Background: nine hoses and cables, laid side by side as a flat band 40 mm wide, are clamped under a moving table. The hoses then go straight into elbow fittings.
- The elbows' outlets lie 10 mm below the table's flat underside.
- The band is 6 mm thick at its largest hose, and its upper side has to lie against this part.
- A clamp, 76 × 16 mm, presses the band up from below. Its two M6 screws, 62 mm apart, pass through this part into the table.
- The load is the screws' squeeze and the band's own weight.
- Clean room.
- 12 a year.

The hoses should run into their elbows without a kink. Their axis lies 3 mm below the band's upper side and has to end up 10 mm below the table, so this part is 7 mm thick.

It has the clamp's outline, 76 × 16 mm, so the screws squeeze a column of equal width and the band lies on a full face across its 40 mm. The two holes are 6.6 mm wide at 62 mm, with 3.7 mm of metal beyond them at the ends.

At twelve a year it is milled from 6061 plate. Tumbling rounds the edges that touch the hoses, and anodising keeps the surface from shedding in the clean room.

The part in FreeCAD (millimetres):

```python
"""Band spacer. Brings the band level with the elbows under the slide."""

import FreeCAD as App
import Part
from FreeCAD import Vector

SIDES = (-1, 1)
CLEAR = {2: 2.4, 3: 3.4, 4: 4.5, 5: 5.5, 6: 6.6, 8: 9, 10: 11, 12: 13.5}
BAND_CLAMP = (76, 16, 12)
BAND_SCREW_X = 31
BAND_SPACER_T = 7

spacer = Part.makeBox(BAND_CLAMP[0], BAND_CLAMP[1], BAND_SPACER_T,
                      Vector(-BAND_CLAMP[0] / 2, -BAND_CLAMP[1] / 2, 0))
holes = [Part.makeCylinder(CLEAR[6] / 2, BAND_SPACER_T, Vector(s * BAND_SCREW_X, 0, 0)) for s in SIDES]

result = spacer.cut(holes)
Part.show(result)
```
